The side panel of a hip wrap is 2 mm laminated fabric. Hands pull at its front and top when the wrap is put on, and those edges need covering and strengthening.

Measured from the hip pivot, forward and up along the cloth, in mm:
- The edge to bind runs from (49, 0) by (54, 22), (73, 78) and (40, 154) to (-98, 154); corners have a radius of 8.
- The panel is bent about level lines only, with two opposite bends of 24° and 20 mm radius, which start 66 and 118 above the pivot. The binding has to follow them without puckering.
- It is sewn on the outside, in plain sight, and is washed with the wrap.

150 are needed a year for the right side.

Straight tape would have to turn three corners in its own plane, and it would pucker at each. So I cut the binding flat to the panel's outline, as two curved strips: one for the outside, about 300 mm long, and one for the inside, about 205 mm long.

Each is 9 mm wide: 5 mm lie on the panel, and 4 mm stand out beyond its edge. Each is 1 mm thick, half the panel, so it bends with it round the 20 mm radii.

A single strip on the outer face, flush with the edge, would strengthen it but not cover it: the panel's 2 mm cut edge would stay bare. So a seam 2 mm beyond the panel's edge closes the two strips over it. Both are flat patterns, so the corners still don't pucker. The model shows the seam before it is drawn tight, as a web 2 mm wide that joins the strips across the panel's thickness.

Along the top, the waist belt is sewn against the panel's inside and stands 8 mm above its edge, which leaves no room for an inner strip. So the inner strip ends 2 mm behind the pivot, and from there back the seam closes the outer strip onto the belt.

The material is the panel's own facing fabric: it matches in colour and behaves the same in the wash. The edges are sealed as they are cut, so they don't fray and need no hem, which would double the thickness. A flat pattern needs no tool of its own beyond the cutting line, which suits 150 a year.

The model, in CadQuery:

```python
"""Right panel binding. From the hip pivot, x runs up, y backward and z outward; at the pivot's height the panel's outer face is at z = -5."""

import math
import cadquery as cq

HIP_WIDTH = 356  # between the struts' inner faces
HIP_PLATE_Z = -2
SEAT_BAND_T = 3
PANEL_T = 2
PANEL_RUN = [66, (20, -24), 44, (20, 24), 44]  # the cloth is bent one way only and does not drape
PANEL_OUTLINE = [(-108, -8), (38, -44), (54, 22), (73, 78), (40, 154), (-108, 154)]
BINDING_W, BINDING_T, BINDING_FROM = 5, 1, 0  # its width on the panel
BINDING_OUT = 4  # beyond the panel's edge, where a seam closes the strips over it
INNER_END = 2  # behind the pivot; from here back the waist belt lies inside the panel
SEWN = (1, 3)  # the seam between the strips: from and to, beyond the panel's edge


def outline(points, radius):
    """A polygon with rounded corners."""
    wire = cq.Wire.makePolygon([cq.Vector(x, y, 0) for x, y in points], close=True)
    return wire.fillet2D(radius, wire.Vertices())


class Run:
    """The line that a sheet is bent along, in the XZ plane. It leaves its start toward +x; u is the length along it, lift the height over it."""

    def __init__(self, steps, start, u=0):
        self.legs = []  # u at the start, length, curvature, x, z, heading
        state = (*start, 0)
        for step in steps:
            if isinstance(step, tuple):
                radius, angle = step
                length, bend = radius * math.radians(abs(angle)), math.copysign(1 / radius, angle)
            else:
                length, bend = step, 0
            self.legs.append((u, length, bend, *state))
            u, state = u + length, self.walk(*state, bend, length)
        self.ends = self.legs[0][0], u

    @staticmethod
    def walk(x, z, heading, bend, length):
        if not bend:
            return x + length * math.cos(heading), z + length * math.sin(heading), heading
        to = heading + bend * length
        return x + (math.sin(to) - math.sin(heading)) / bend, z - (math.cos(to) - math.cos(heading)) / bend, to

    def at(self, u, lift=0):
        """The x and z of a point of the sheet."""
        u0, _, bend, *state = max((leg for leg in self.legs if leg[0] <= u), default=self.legs[0])
        x, z, heading = self.walk(*state, bend, u - u0)
        return x - lift * math.sin(heading), z + lift * math.cos(heading)

    def band(self, y0, y1, lifts):
        """The bent sheet at an even width."""
        low, high = lifts
        profile = cq.Workplane("XZ", origin=(0, y0, 0)).moveTo(*self.at(self.ends[0], low))
        for u, length, bend, *_ in self.legs:
            end = self.at(u + length, low)
            profile = profile.threePointArc(self.at(u + length / 2, low), end) if bend else profile.lineTo(*end)
        profile = profile.lineTo(*self.at(self.ends[1], high))
        for u, length, bend, *_ in reversed(self.legs):
            end = self.at(u, high)
            profile = profile.threePointArc(self.at(u + length / 2, high), end) if bend else profile.lineTo(*end)
        return profile.close().extrude(y0 - y1).val()

    def wrap(self, flat, lifts):
        """A flat pattern, drawn in (u, y), bent along the run. Its edges stay square to the sheet."""
        bends = [cq.Edge.makeLine(cq.Vector(leg[0], -999, 0), cq.Vector(leg[0], 999, 0)) for leg in self.legs[1:]]
        walls = []
        for edge in flat.outerWire().Edges():
            for piece in edge.split(*bends).Edges():
                points = [piece.positionAt(k / 16) for k in range(17)]
                rails = []
                for lift in (lifts[0] - 0.5, lifts[1] + 0.5):
                    bent = []
                    for p in points:
                        x, z = self.at(p.x, lift)
                        bent.append(cq.Vector(x, p.y, z))
                    rails.append(cq.Edge.makeSpline(bent, parameters=list(range(17))))
                walls.append(cq.Face.makeRuledSurface(*rails))
        span = flat.BoundingBox()
        parts = self.band(span.ymin - 5, span.ymax + 5, lifts).split(cq.Shell.makeShell(walls)).Solids()
        return cq.Workplane(obj=min(parts, key=lambda part: part.BoundingBox().ylen))


PANEL = Run([50 + PANEL_RUN[0], *PANEL_RUN[1:]], (-50, HIP_PLATE_Z - SEAT_BAND_T), -50)


def hip_panel_flat():
    return outline([(up, -forward) for forward, up in PANEL_OUTLINE], 8)


def binding_flat(end=-PANEL_OUTLINE[0][0] - 2 * BINDING_W, edges=(-BINDING_W, BINDING_OUT), start=BINDING_FROM):
    """A strip along the panel's front and upper edges, from start up and as far back as end. Its own edges are measured outward from the panel's."""
    panel = hip_panel_flat()
    ring = cq.Face.makeFromWires(panel.offset2D(edges[1])[0], [panel.offset2D(edges[0])[0]])
    window = cq.Face.makePlane(HIP_WIDTH, HIP_WIDTH, cq.Vector(start + HIP_WIDTH / 2, end - HIP_WIDTH / 2, 0))
    return ring.intersect(window).clean().Faces()[0]


def make_right_panel_binding():
    return (
        PANEL.wrap(binding_flat(), (0, BINDING_T))
        .union(PANEL.wrap(binding_flat(INNER_END), (-PANEL_T - BINDING_T, -PANEL_T)))  # the inner strip
        .union(PANEL.wrap(binding_flat(INNER_END - 1, SEWN, BINDING_FROM + 1), (-PANEL_T - BINDING_T / 2, BINDING_T / 2)))  # the seam, which reaches into both strips
    )


result = make_right_panel_binding()
```
